- Six of these brackets inside a kettle's casing carry the studs from which heating coil, fans and bottom cover hang.
- Datum: the kettle's axis. The casing's inside radius is 533.5 mm; each M10 stud hangs at radius 470.
- The tab's top face is 445 mm above the floor. Splash guards begin at 455, and the coil's upper nuts end at 429.4.
- The nearest neighbour inward is a fan, at radius 395.
- One of the six also takes an M5 earth stud, between the M10 stud and the casing.
- Load: 32 kg over six studs, tripled for transport: 160 N each. The kettle tilts to 95°.
- 720 a year.

Each tab is a small cantilever, 63.5 mm from the casing to the stud. Laser-cut 304 plate of 4.76 mm, 60 mm wide, takes 160 N at 45 MPa where it meets the casing.

The outer edge is cut to the casing's own radius, so the weld has no gap to fill. The inner end goes 20 mm past the stud and has 15 mm corners.

The stud's hole is tapped M10. Three turns aren't meant to carry the load for life: the thread sets the stud square and at its height, and a weld then locks it.

All six tabs have the 5 mm hole for the earth stud, 32 mm outward of the M10 hole. One cutting file then serves every place, and the fitter can't pick the wrong tab.

The model, in build123d:

```python
"""Stud tab. The origin is on the M10 stud's axis, at the tab's underside; z is up, and the kettle's axis lies at x = -470."""

from math import radians, sin, tan
from build123d import *

SKIN = 1.52
STRIP_T = 4.76
EARTH_D = 5
CASING_R = 535
CASING_IN = CASING_R - SKIN
STUD_R = 470
TAB_IN = 450
TAB_EARTH = (32, 0)


def route(points, sizes, close=False):
    """A wire through corners; a size above zero rounds its corner, one below chamfers it."""
    points, runs = [Vector(p) for p in points], []
    for k, (p, size) in enumerate(zip(points, sizes)):
        if not size:
            runs.append([p])
            continue
        a, b = (points[k - 1] - p).normalized(), (points[(k + 1) % len(points)] - p).normalized()
        half = radians(a.get_angle(b)) / 2
        runs.append([p - a * size, p - b * size] if size < 0 else
                    [p + a * size / tan(half), p + (a + b).normalized() * size * (1 / sin(half) - 1), p + b * size / tan(half)])
    edges = []
    for run, following in zip(runs, runs[1:] + [runs[0] if close else runs[-1][-1:]]):
        if len(run) > 1:
            edges.append(Edge.make_line(*run) if len(run) == 2 else Edge.make_three_point_arc(*run))
        if (following[0] - run[-1]).length > 1e-6:
            edges.append(Edge.make_line(run[-1], following[0]))
    return Wire(edges)


def outline(corners):
    """A sketch through corners (x, y) or (x, y, size)."""
    face = Face(route([c[:2] for c in corners], [c[2] if len(c) > 2 else 0 for c in corners], close=True))
    return face if face.normal_at().Z > 0 else -face


def oblong(a, b, r=0):
    return outline([(-a / 2, -b / 2, r), (a / 2, -b / 2, r), (a / 2, b / 2, r), (-a / 2, b / 2, r)])


with BuildPart() as tab:
    with BuildSketch():
        add(Pos(TAB_IN - STUD_R + 50, 0) * oblong(100, 60, 15))
        with Locations((-STUD_R, 0)):
            Circle(CASING_IN, mode=Mode.INTERSECT)
        Circle(10 / 2, mode=Mode.SUBTRACT)
        with Locations(TAB_EARTH):
            Circle(EARTH_D / 2, mode=Mode.SUBTRACT)
    extrude(amount=STRIP_T)

result = tab.part
```
